- Leads 2.85 mm filament from a cooled zone into a melting zone at 250 °C, and lets as little heat as possible up: 7 W at most, with the cool side at 45 °C.
- Heights start at the nozzle's upper end, against which this part must seal molten plastic.
- Heater block: M6 x 1 thread, up to 4.0 mm.
- Heat sink: underside at 7.1, with a recess 7.2 mm across and 0.8 deep, then M6 x 1 up to 23.1.
- A plastic liner, 4.4 mm outside and 3.4 inside, stands on its top at 21.5.
- The nozzle's bore is 3.2 mm. Filament is pushed with 60 N and is also drawn back with a softened, swollen tail.
- 150 are made each year.

The gap between block and sink decides this part. There I turn the tube down to a neck 4 mm outside, 3.2 inside and 2.6 long. In stainless steel it passes 16 × 4.5 / 2.6 / 1,000 = 0.028 W/K, so 205 K drive 6 W through it. Aluminium would pass ten times that.

The neck carries 60 N at 60 / 4.5 = 13 MPa. It is weaker against side blows on the nozzle, which is the price of the thin wall.

The 3.2 mm bore matches the nozzle and is reamed, so that soft plastic doesn't key into tool marks. Its top is countersunk to 4 mm, wider than the liner's bore, so filament meets no ledge on its way down.

Both ends have M6. A 7 mm flange, 0.8 thick, stops in the sink's recess and fixes the neck's free length. The lower end is faced square, as the seal.

The part in OpenSCAD (millimetres):

```openscad
// Heat break. The face that seals on the nozzle lies on z = 0. The bore is reamed,
// so that soft filament doesn't key into it, and countersunk toward the liner.

$fn = 96;

NOZZLE_L = 12.5;
MELT_BORE = 3.2;
HOT_THREAD = 6;
RELIEF_D = 4.6;
RELIEF_L = 1.5;
THREAD_CHAMFER = 0.6;
SINK_Z = 19.6;
BREAK_L = 21.5;
BREAK_HOT = 4.5;
BREAK_FLANGE_D = 7;
BREAK_FLANGE_T = 0.8;
BREAK_MOUTH = 4;
BREAK_NECK_D = 4;  // a 0.4 wall, 2.6 long, passes 0.028 W/K to the heat sink

BREAK_SEAT = SINK_Z + BREAK_FLANGE_T - NOZZLE_L;  // the flange's face, which bears in the heat sink's recess

r = HOT_THREAD / 2;
c = THREAD_CHAMFER;
neck = BREAK_NECK_D / 2;
flange = BREAK_FLANGE_D / 2;
relief = RELIEF_D / 2;

rotate_extrude()
    polygon([
        [MELT_BORE / 2, 0],
        [r - c, 0],
        [r, c],
        [r, BREAK_HOT],
        [neck, BREAK_HOT],
        [neck, BREAK_SEAT - BREAK_FLANGE_T],
        [flange, BREAK_SEAT - BREAK_FLANGE_T],
        [flange, BREAK_SEAT],
        [relief, BREAK_SEAT],
        [relief, BREAK_SEAT + RELIEF_L],
        [r, BREAK_SEAT + RELIEF_L],
        [r, BREAK_L - c],
        [r - c, BREAK_L],
        [BREAK_MOUTH / 2, BREAK_L],
        [MELT_BORE / 2, BREAK_L - (BREAK_MOUTH - MELT_BORE) / 2]
    ]);
```
